Behind a robot's base, a shelf of connection boxes and a hose post need something to stand on. One piece runs along each side of the base, and the same piece should fit both. Measured back from the robot's axis and up from its sole, the base has two M12 threads in each side face, at −50 and 50 mm, height 24. The shelf's packing plates lie at height 80, with M6 screws at 700 and 860. On one side only, a 50 mm square post is bolted on crosswise by two M12 at 1,150, heights 23 and 57. Each piece bears about 300 N at 780 and up to 150 N at 1,150. Nothing may reach below the sole. The air is damp, and 800 pieces a year are needed.

A straight box section does this without welding: S235 tube, 60 x 80 x 6 mm, sawn to 1,390, drilled in a jig and powder coated. Its 80 mm height fills the space between sole level and packing plates.

Taken as a free overhang, its load and own weight give about 490 N m at the base. With a section modulus of 29,100 mm³, its rounded corners allowed for, that is 17 MPa, so stiffness and thread length set the wall, not strength. The 6 mm top wall holds the shelf's M6 screws directly.

The M12 screws pass right through, and would crush a hollow tube. One side wall therefore has 20.5 mm holes for steel sleeves, which bear on the opposite wall and take the clamping force. Every beam has the post's holes too, so one part serves both sides. The open ends take plastic plugs.

The model, in OpenSCAD:

```openscad
// Side beam.

$fn = 96;
eps = 0.5;

CLEAR_12 = 13.5;
BEAM_WIDTH = 60;
BEAM_HEIGHT = 80;
BEAM_WALL = 6;
BEAM_REAR = -1200;
BEAM_FRONT = 190;
BEAM_SCREWS = [-50, 50];
BEAM_SCREW_Z = 24;
POST_X = -1150;
POST_SCREWS = [23, 57];
CRUSH_TUBE = 20;
BOX_X = -780;

SHELF_SCREWS = [BOX_X - 80, BOX_X + 80];
SHELF_SCREW_D = 6;
length = BEAM_FRONT - BEAM_REAR;

// [x, z] of the holes across the beam
base_spots = concat(
    [for (x = BEAM_SCREWS) [x, BEAM_SCREW_Z]],
    [for (z = POST_SCREWS) [POST_X, z]]
);

module rounded_rectangle(wide, high, r) {
    offset(r = r)
        square([wide - 2 * r, high - 2 * r], center = true);
}

module tube() {
    translate([BEAM_REAR, 0, BEAM_HEIGHT / 2])
        rotate([90, 0, 90])
            difference() {
                linear_extrude(height = length)
                    rounded_rectangle(BEAM_WIDTH, BEAM_HEIGHT, 2 * BEAM_WALL);
                translate([0, 0, -eps])
                    linear_extrude(height = length + 2 * eps)
                        rounded_rectangle(BEAM_WIDTH - 2 * BEAM_WALL, BEAM_HEIGHT - 2 * BEAM_WALL, BEAM_WALL);
            }
}

// A hole along +y that starts at y
module hole_y(spot, y, d, depth) {
    translate([spot[0], y - eps, spot[1]])
        rotate([-90, 0, 0])
            cylinder(d = d, h = depth + 2 * eps);
}

difference() {
    tube();

    for (spot = base_spots) {
        // base
        hole_y(spot, -BEAM_WIDTH / 2, CLEAR_12, BEAM_WIDTH);
        // sleeves
        hole_y(spot, BEAM_WIDTH / 2 - BEAM_WALL, CRUSH_TUBE + 0.5, BEAM_WALL);
    }

    // shelf
    for (x = SHELF_SCREWS)
        translate([x, 0, BEAM_HEIGHT - BEAM_WALL - eps])
            cylinder(d = SHELF_SCREW_D, h = BEAM_WALL + 2 * eps);
}
```
